The fork holds a robot's tilting tool head and houses its gears. Datum: wrist centre, x forward, y along the tilt axis.

- Rear, x = -177: a 124 mm flange with an 80 mm pilot 5 mm long, and four M8 screws on a 102 mm circle. Ahead of the pilot, a 58 mm snout reaches in to x = -136.
- Head: 66 mm wide, 34 mm in radius, with a 64 mm round nose; tilts ±120°.
- On each side, bearings 65 mm outside at y = 37 to 44, and 35 mm outside at x = -78, y = 34 to 44. Beyond them, a 105 mm wheel and a 57 mm pinion at y = 46 to 56.
- Side covers seat at y = 58, on five M4 screws at (x, z) = (44, ±44), (-52, ±46), (-116, 0).
- Mitre gears 53 mm across mesh round x = -78, and enter from the rear.
- Peaks: 150 N m about x, 50 about y. Grease inside; light; 24 a year.

The gear room decides the process. It is 64 mm wide and 57 high, so its corners lie 43 mm off the axis, behind a round mouth of only 34 mm radius. A sand core forms that undercut easily. I cast the fork in A356 with two cores, then mill the faces and bore the seats.

The gap between the cheeks is 70 mm, 2 mm clear of the head each side. Its back is a blunt wedge whose faces slope at 120°, parallel to the nose at full tilt and 1.8 mm from it. That leaves about 5 mm of wall to the gear room.

Each cheek is 23 mm thick. Pockets 14 mm deep, 110 and 62 mm across, take wheel and pinion and leave a floor of 9 mm to the gap and 12 mm to the gear room. The 7 mm tilt bearing sits in the first and the pinion's 10 mm bearing in the second, each against a 2 mm lip. At the rear, an 80 mm recess takes the pilot, and the M8 threads are 17 mm deep.

CAD program (build123d, mm):

```python
"""Wrist fork."""

import functools
import math
from collections import namedtuple
from build123d import *

LEAD_IN = 0.5
Holes = namedtuple("Holes", "side at spots d depth kind sink fine turn lead", defaults=("through", None, None, 0, 0))  # sink: counterbore (d, depth); fine: pitch; turn: about z; lead: chamfer
Seat = namedtuple("Seat", "side at d depth spot lead", defaults=((0, 0), LEAD_IN))  # a bore; one that fits has a lead-in
Gear = namedtuple("Gear", "module teeth start end backlash")
Ring = namedtuple("Ring", "bore outside width")


def circle_of(d, count, first=0.0, centre=(0, 0)):
    turns = [math.radians(first + 360 * k / count) for k in range(count)]
    return [(centre[0] + d / 2 * math.cos(t), centre[1] + d / 2 * math.sin(t)) for t in turns]


def both_sides(half):
    """An outline from its upper half, mirrored about the first axis."""
    return half + [(p[0], -p[1], *p[2:]) for p in half[::-1] if p[1]]


def zero_mark(side, at, spot, turn=0):
    """A seat for a gauge pin; with a joint at zero, the pins in its two links lie in one plane with its axis."""
    return Holes(side, at, [spot], 4, 4, "reamed in a jig", turn=turn)


PITCH = {3: 0.5, 4: 0.7, 5: 0.8, 6: 1, 8: 1.25, 10: 1.5, 12: 1.75, 16: 2, 20: 2.5, 22: 1}
TIGHT = 0.01  # bearing seats: k5 on shafts, M6 in housings
WRIST_BACKLASH = 0.005
FOREARM = 795
WRIST_FACE = 618
WRIST_BOLTS = circle_of(102, 4, 45)
WRIST_BACK = WRIST_FACE - FOREARM
CHEEK_IN = 35
CHEEK_FLOOR = 44
CHEEK_OUT = 58
WRIST_SIDE = both_sides([(61, 61, 40), (-50, 61, 100), (-135, 47), (-160, 47)])
WRIST_ROWS = [(-CHEEK_OUT, 1.1), (0, 0), (CHEEK_OUT, 1.1)]
WRIST_PLAN = both_sides([(70, 70), (-110, 70), (-158, 34)])
WRIST_NECK = [(0, WRIST_BACK), (62, WRIST_BACK), (62, -152), (46, -128), (0, -128)]
FORK_GAP = both_sides([(80, 71), (-80, 71), (-39, 0)])
SIDE_WHEEL, SIDE_PINION = Gear(1.5, 68, 46, 56, WRIST_BACKLASH), Gear(1.5, 36, 46, 56, WRIST_BACKLASH)
CROSS_AXIS = (-SIDE_WHEEL.module * (SIDE_WHEEL.teeth + SIDE_PINION.teeth) / 2, 0)
BEVEL_ROOM, BEVEL_ROOM_HALF, BEVEL_MOUTH = both_sides([(-49.5, 28.5, 28), (-125, 28.5)]), 32, 68
CHEEK_POCKETS = [(110, (0, 0)), (62, CROSS_AXIS)]
TILT_BEARING = Ring(50, 65, 7)
CHEEK_SCREWS = [(44, 44), (-52, 46), (-116, 0), (-52, -46), (44, -44)]
WRIST_SEATS = [Seat("-x", WRIST_BACK, 80, 6),
               *[Seat(side, sign * at, *seat) for side, sign in (("+y", 1), ("-y", -1)) for at, *seat in
                 [*[(CHEEK_OUT, d, CHEEK_OUT - CHEEK_FLOOR, spot) for d, spot in CHEEK_POCKETS],
                  (CHEEK_FLOOR, TILT_BEARING.outside - TIGHT, TILT_BEARING.width), (37, 60, 3, (0, 0), 0), (CHEEK_FLOOR, 35 - TIGHT, 10, CROSS_AXIS), (34, 31, 3, CROSS_AXIS, 0)]]]
WRIST_HOLES = [Holes("-x", WRIST_BACK, WRIST_BOLTS, 8, 17, "tapped"), Holes("+y", CHEEK_OUT, CHEEK_SCREWS, 4, 10, "tapped"),
               Holes("-y", -CHEEK_OUT, CHEEK_SCREWS, 4, 10, "tapped")]
FORK_MARK = zero_mark("+x", WRIST_SIDE[0][0] - 0.7, (39.5, 0))
ADD, CUT, KEEP = Mode.ADD, Mode.SUBTRACT, Mode.INTERSECT
WAY = {"x": Vector(1, 0, 0), "y": Vector(0, 1, 0), "z": Vector(0, 0, 1)}


def facing(side):
    return WAY[side[1]] * (1 if side[0] == "+" else -1)


def level(axis, at):
    return {"x": Plane.YZ.offset(at), "y": Plane.XZ.offset(-at), "z": Plane.XY.offset(at)}[axis]


def point(axis, at, spot=(0, 0)):
    u, v = spot
    return Vector({"x": (at, u, v), "y": (u, at, v), "z": (u, v, at)}[axis])


def mouth(side, at, spot=(0, 0)):
    """A place on a face, with its z pointing out of the face."""
    return Plane(point(side[1], at, spot), WAY["y" if side[1] == "x" else "x"], facing(side)).location


def outline(points, inset=0.0):
    """A polygon with rounded corners, drawn in by inset."""
    spots = [Vector(p[0], p[1]) for p in points]
    hand = math.copysign(1, sum(a.cross(b).Z for a, b in zip(spots, spots[1:] + spots[:1])))
    bends = []
    for k, here in enumerate(spots):
        come, go = (here - spots[k - 1]).normalized(), (spots[(k + 1) % len(spots)] - here).normalized()
        turn = math.atan2(come.cross(go).Z, come.dot(go))
        tip = here + WAY["z"].cross(come + go) * (hand * inset / (1 + come.dot(go)))
        if len(points[k]) > 2:
            r = max(points[k][2] - inset * hand * math.copysign(1, turn), 0.5)
            leg = r * math.tan(abs(turn) / 2)
            bends.append([tip - come * leg, tip + (go - come).normalized() * (r / math.cos(turn / 2) - r), tip + go * leg])
        else:
            bends.append([tip])
    with BuildSketch(mode=Mode.PRIVATE) as sketch:
        with BuildLine():
            for bend, after in zip(bends, bends[1:] + bends[:1]):
                if len(bend) > 1:
                    ThreePointArc(*bend)
                Line(bend[-1], after[0])
        make_face()
    return sketch.sketch.face()


def disc(d, spot=(0, 0)):
    return Face(Wire.make_circle(d / 2, Plane(point("z", 0, spot))))


def prism(shape, axis, start, end, mode=ADD):
    """Extrudes a sketch or an outline between two levels."""
    face = outline(shape) if isinstance(shape, list) else shape
    extrude(level(axis, min(start, end)) * face, abs(end - start), dir=WAY[axis], mode=mode)


def rod(d, axis, start, end, spot=(0, 0), mode=ADD):
    prism(disc(d, spot), axis, start, end, mode)


def drafted(shape, axis, rows, mode=ADD):
    """Lofts an outline through rows of (level, inset), for draft and bevelled edges."""
    draw = shape if callable(shape) else functools.partial(outline, shape)
    loft([level(axis, at) * draw(inset) for at, inset in rows], ruled=True, mode=mode)


def turned(profile, axis="z", spot=(0, 0), mode=ADD):
    across = WAY["y" if axis == "x" else "x"]
    plane = Plane(point(axis, 0, spot), across, across.cross(WAY[axis]))
    revolve(plane * outline(profile), Axis(plane.origin, WAY[axis]), mode=mode)


def pitch(holes):
    return holes.fine or PITCH.get(holes.d, 0)


def drilled_depth(holes):
    """How deep the drill's full diameter goes."""
    return holes.depth + {"tapped": 3 * pitch(holes), "reamed": 1.5}.get(holes.kind, 0)


def drill_size(holes):
    return round({"t": holes.d - pitch(holes), "r": round(holes.d, 1) - 0.25, "d": holes.d}[holes.kind[0]], 2) if holes.kind != "through" else holes.d


def sink_tool(profile, places):
    tool = Solid.revolve(Plane.XZ * outline(profile), 360, Axis.Z)
    add([place * tool for place in places], mode=CUT)


def mouths(holes):
    """Where the heads of the screws in these holes bear."""
    return [Rot(0, 0, holes.turn) * mouth(holes.side, holes.at, spot) * Pos(0, 0, -holes.sink[1] if holes.sink else 0) for spot in holes.spots]


def drill(*patterns):
    for holes in patterns:
        r, core, deep = holes.d / 2, drill_size(holes) / 2, drilled_depth(holes)
        top = [(0, 1), (holes.sink[0] / 2, 1), (holes.sink[0] / 2, -holes.sink[1]), (r, -holes.sink[1])] if holes.sink else [(0, 0), (r, 0)]
        if holes.lead:
            top = [(0, 0), (r + holes.lead, 0), (r, -holes.lead)]
        tip = [(core, -holes.depth), (core, -deep), (0, -deep - core * math.tan(math.radians(20)))] if deep > holes.depth else [(0, -deep)]
        if "jig" in holes.kind:  # a twist drill's point, right under the reamed length
            tip = [(0, -deep - 0.3 * holes.d)]
        sink_tool([*top, (r, -holes.depth), *tip], mouths(holes._replace(sink=None)))


def bore(*seats):
    for seat in seats:
        r = seat.d / 2
        lip = [(r + seat.lead, 0), (r, -seat.lead)] if seat.lead else [(r, 0)]
        sink_tool([(0, 0), *lip, (r, -seat.depth), (0, -seat.depth)], [mouth(seat.side, seat.at, seat.spot)])


@functools.cache
def wrist_skin():
    with BuildPart() as skin:
        drafted(WRIST_SIDE, "y", WRIST_ROWS)
        prism(WRIST_PLAN, "z", -100, 100, KEEP)
        turned(WRIST_NECK, "x")
    return skin.part


def bevel_room():
    with BuildPart() as room:
        prism(BEVEL_ROOM, "y", -BEVEL_ROOM_HALF, BEVEL_ROOM_HALF)
        rod(BEVEL_MOUTH, "x", WRIST_BACK, BEVEL_ROOM[1][0] + 10)
    return room.part


with BuildPart() as fork:
    add(wrist_skin())
    add(bevel_room(), mode=CUT)
    prism(FORK_GAP, "y", -CHEEK_IN, CHEEK_IN, CUT)
    bore(*WRIST_SEATS)
    drill(*WRIST_HOLES, FORK_MARK)

result = fork.part
```
